A cryopump's helium safety valve hangs on this branch from the supply line, and must see the line's pressure, up to 2.7 MPa. Both ends enter sockets of 6.1 mm bore with 3 mm gas holes, their axes in one plane 5.5 mm above an end plate. Taking the supply fitting's axis as datum, the first socket's floor is 4.5 mm out; the valve holder's axis is 61 mm along that direction and 14 mm to one side, and its socket, turned by 45°, has its floor 4.5 mm from that axis. Holder and valve weigh about 35 g, and 300 branches are needed a year.

The second socket is turned by 45°, so one bend of 45° joins the two. I bend it from 304 tube, 6 mm outside with a 1 mm wall, and silver braze the ends.

Pressure is no problem: 2.7 × 2 / 1 = 5.4 MPa around the wall. The wall is there to keep the bend round and to carry the valve without a bracket. The 4 mm bore is wider than the 3 mm gas holes, so the tube does not throttle the valve.

To the corner of the bend the legs measure 42.5 and 15.3 mm. With a centre radius of 12 mm, twice the diameter, the shorter leg keeps 10.3 mm of straight tube, enough for its 4.5 mm socket. The tube lies 2.5 mm clear of the end plate.

CAD program (OpenSCAD, mm):

```openscad
// Safety tube. The origin is its end on the first socket's floor, 4.5 mm out from
// the supply fitting's axis; z runs away from that fitting, x to the valve's side.
// SAFETY_AT and SUPPLY_X place valve and fitting from the end plate's centre.

$fn = 96;

SAFETY_AT = [0, -14];
SUPPLY_X = 61;
BRANCH_D = 6;
BRANCH_WALL = 1;
BRANCH_ROOT = 4.5;
BRANCH_ANGLE = 45;
BRANCH_BEND = 12;
BRANCH_RUN = SUPPLY_X + SAFETY_AT[1] / tan(BRANCH_ANGLE) - BRANCH_ROOT;
BRANCH_RISE = -SAFETY_AT[1] / sin(BRANCH_ANGLE) - BRANCH_ROOT;

eps = 0.01;

// Rod up z for run, then tilted by angle towards +x for rise;
// both lengths reach to the sharp corner, extra lengthens the two ends.
module bent_rod(d, radius, run, rise, angle, extra = 0) {
    setback = radius * tan(angle / 2);

    translate([0, 0, -extra])
        cylinder(d = d, h = run - setback + extra + eps);

    translate([radius, 0, run - setback])
        rotate([90, 0, 180])
            rotate_extrude(angle = angle)
                translate([radius, 0])
                    circle(d = d);

    translate([0, 0, run])
        rotate([0, angle, 0])
            translate([0, 0, setback - eps])
                cylinder(d = d, h = rise - setback + extra + eps);
}

module bent_tube(d, wall, radius, run, rise, angle) {
    difference() {
        bent_rod(d, radius, run, rise, angle);
        bent_rod(d - 2 * wall, radius, run, rise, angle, extra = 1);
    }
}

bent_tube(BRANCH_D, BRANCH_WALL, BRANCH_BEND, BRANCH_RUN, BRANCH_RISE, 90 - BRANCH_ANGLE);
```
